We need a pivot that joins the breaker's cradle to the two upper links of its toggle. The links must be fixed to it and move as one, while the cradle turns freely between them at every operation.

Measured from the cradle's centre plane:
- The cradle is 1.5 mm thick, with a 4.1 mm eye.
- The links have their inner faces at 0.85 mm on each side. They are 1.2 mm thick, with 3.1 mm holes.
- The main springs sweep past the pivot, and their coils begin 3.4 mm out on each side.

The worst load comes as the toggle snaps over: two springs at 105 N push 210 N through the links into the cradle, half through each link. The joint is greased and sits inside the closed case. Volume is 100,000 a year.

A plain pin with both ends riveted over would squeeze the links onto the cradle. This one has a shoulder 4 mm in diameter and 1.7 mm long. The links are clamped against its ends, and the 1.5 mm cradle keeps 0.1 mm of play on each side.

Ends of 3 mm pass through the links and are staked into heads 4.2 mm across and 0.6 mm high. A head stops 2.65 mm from the centre plane, 0.75 mm short of the springs.

I choose cold heading in C10C: the shoulder is upset in one blow from wire, nothing is cut away, and the steel stays soft enough to stake. Strength is ample. Each end carries 105 N on 7.1 mm², or 15 MPa in shear, and the shoulder bears on the cradle with 210 / (4 x 1.5) = 35 MPa. Zinc plating protects it.

CAD program (FreeCAD, mm):

```python
"""Link rivet."""

import FreeCAD as App
import Part
from FreeCAD import Vector

PIN_PLAY = 0.1
STEEL = 1.2
HARD_T = 1.5
PIN_D = 3
AXLE_D = 4
HEAD = (4.2, 0.6)
UPPER_Y = HARD_T / 2 + PIN_PLAY + STEEL / 2


def tenon(shoulder, staked):
    """A pin's end from its shoulder through a plate: staked over, or as headed."""
    through = shoulder + STEEL
    head = [(PIN_D / 2, through), (HEAD[0] / 2, through), (HEAD[0] / 2, through + HEAD[1])]
    plain = [(PIN_D / 2, through + HEAD[1] * (HEAD[0] / PIN_D) ** 2)]
    return [(AXLE_D / 2, shoulder), (PIN_D / 2, shoulder)] + (head if staked else plain)


def both_ends(end):
    return [(r, -z) for r, z in reversed(end)] + end


staked = True
profile = both_ends(tenon(UPPER_Y - STEEL / 2, staked))

points = [(0, profile[0][1])] + profile + [(0, profile[-1][1]), (0, profile[0][1])]
face = Part.Face(Part.makePolygon([Vector(r, 0, z) for r, z in points]))

result = face.revolve(Vector(0, 0, 0), Vector(0, 0, 1), 360)
Part.show(result)
```
